- Takes the belt's torque into the cam of a strain wave gear in a leg joint, with cables passing through its middle.
- Datum: joint axis; z = 0 at the lower face of the lower bearing.
- Two ball bearings 15 × 24 × 5 mm, at z = 0 to 5 and 22 to 27. Both are pressed on before the shaft goes into the drive.
- Cam: bore 20 mm, web at z = 14.5 to 17.5, four M3 clearance holes on 30 mm; screws come from above.
- Pulley: z = 29.5 to 41.5, bore 15 mm with a flat 7 mm from the axis.
- A tube of 9.95 mm stands still inside the shaft over its whole length.
- Screw heads stand outside radius 12 up to z = 11. The tube carries a magnet from z = 42.
- Duty: 1.25 N m peak, 3,200 rpm, belt pull 65 N besides pretension.
- 400 a year.

The still tube sets the bore: 11 mm leaves 0.5 mm all round. Under 15 mm bearings that makes a 2 mm wall, and 1.5 mm at the pulley's flat. Torsion at 1.25 N m is only 2.7 MPa. Steel is chosen for the journals and for M3 threads just 3 mm long; 42CrMo4 is turned from both ends and blackened.

The journals are 15.005 mm, tight in the bearings. A 17.5 mm shoulder between them sets their distance. Beyond the upper bearing the shaft drops to 14.98 mm, so that bearing and the pulley slide on easily.

A flange of 36 mm, 3 mm thick from z = 11.5, carries the cam. It starts just above the screw heads. A pilot of 19.96 mm centres the cam, and four M3 threads hold it.

A flat 0.5 mm deep drives the pulley, so its set screw carries no torque.

The model, in build123d:

```python
"""Input shaft. Z runs up the joint axis as in the brief, but the lower bearing's lower face is at z = 16 here, not 0."""

import math
from build123d import *

PILOT_PLAY = 0.04
BEARING_FIT = 0.01  # half of it makes the journals k5
LEAD_IN = 0.5
WAVE_Z, WAVE_WEB, WAVE_BORE, WAVE_PCD = 30.5, 3, 20, 30
GEAR_CAP_TOP = 44.5
BALL_D = 15
BALL_W = 5
BALL_Z = (16, 38)
BALL_JOURNAL = BALL_D + BEARING_FIT / 2
SHAFT_SHOULDER = 17.5
SHAFT_FLANGE = 36
SHAFT_BORE = 11
FLAT = 0.5
PULLEY_Z = 45.5
PULLEY_W = 12


def polar(r, angle, centre=(0, 0)):
    return centre[0] + r * math.cos(math.radians(angle)), centre[1] + r * math.sin(math.radians(angle))


def bolt_circle(d, count, first=90):
    return [polar(d / 2, first + 360 * k / count) for k in range(count)]


def on_top(z, points):
    return [Pos(x, y, z) for x, y in points]


def outline(corners):
    """A polygon; a corner with a third number is rounded to that radius."""
    points = [c[:2] for c in corners]
    area = sum(a[0] * b[1] - a[1] * b[0] for a, b in zip(points, points[1:] + points[:1]))
    with BuildSketch() as sketch:
        Polygon(*(points if area > 0 else points[::-1]), align=None)
        for x, y, radius in (c for c in corners if len(c) == 3):
            fillet(sketch.vertices().sort_by_distance((x, y, 0))[0], radius)
    return sketch.sketch


def panel(x0, x1, y0, y1, radius=None):
    return outline([(x, y, radius) if radius else (x, y) for x, y in ((x0, y0), (x1, y0), (x1, y1), (x0, y1))])


def pad(sketch, z0, z1, plane=Plane.XY, mode=Mode.ADD):
    """Extrudes the sketch between two heights above the plane."""
    extrude(plane.offset(z0) * sketch, amount=z1 - z0, dir=plane.z_dir, mode=mode)


def pocket(sketch, z0, z1, plane=Plane.XY):
    pad(sketch, z0, z1, plane, Mode.SUBTRACT)


def turn(profile, mode=Mode.ADD):
    """Revolves a profile of (diameter, z) corners about Z; a third number chamfers that corner."""
    corners = []
    for before, (d, z, *edge), after in zip(profile[-1:] + profile[:-1], profile, profile[1:] + profile[:1]):
        here = Vector(d / 2, z)
        ends = [here + (Vector(n[0] / 2, n[1]) - here).normalized() * edge[0] for n in (before, after)] if edge else [here]
        corners += [(p.X, p.Y) for p in ends]
    return revolve(Plane.XZ * outline(corners), Axis.Z, mode=mode)


def sink(places, *steps):
    """Holes at the places, from (diameter, depth) steps."""
    tool = turn([(0, -steps[0][1]), *((d, -depth) for d, depth in steps), *([(0, -steps[-1][1])] if steps[-1][0] else [])], Mode.PRIVATE)
    with Locations(*places):
        add(tool, mode=Mode.SUBTRACT)


def drill(places, d, depth):
    sink(places, (d, 0), (d, depth))


low, high, top, pilot = BALL_Z[0] + BALL_W, BALL_Z[1], PULLEY_Z + PULLEY_W, WAVE_BORE - PILOT_PLAY
with BuildPart() as shaft:
    turn([(SHAFT_BORE, BALL_Z[0]), (BALL_JOURNAL, BALL_Z[0], LEAD_IN), (BALL_JOURNAL, low), (SHAFT_SHOULDER, low), (SHAFT_SHOULDER, WAVE_Z - 3),
          (SHAFT_FLANGE, WAVE_Z - 3), (SHAFT_FLANGE, WAVE_Z), (pilot, WAVE_Z), (pilot, WAVE_Z + WAVE_WEB, LEAD_IN), (SHAFT_SHOULDER, WAVE_Z + WAVE_WEB),
          (SHAFT_SHOULDER, high), (BALL_JOURNAL, high), (BALL_JOURNAL, GEAR_CAP_TOP - 1), (BALL_D - PILOT_PLAY / 2, GEAR_CAP_TOP),
          (BALL_D - PILOT_PLAY / 2, top, LEAD_IN), (SHAFT_BORE, top)])
    pocket(panel(BALL_D / 2 - FLAT, BALL_D, -BALL_D, BALL_D), PULLEY_Z, top)
    drill(on_top(WAVE_Z, bolt_circle(WAVE_PCD, 4)), 3, 3)

result = shaft.part
```
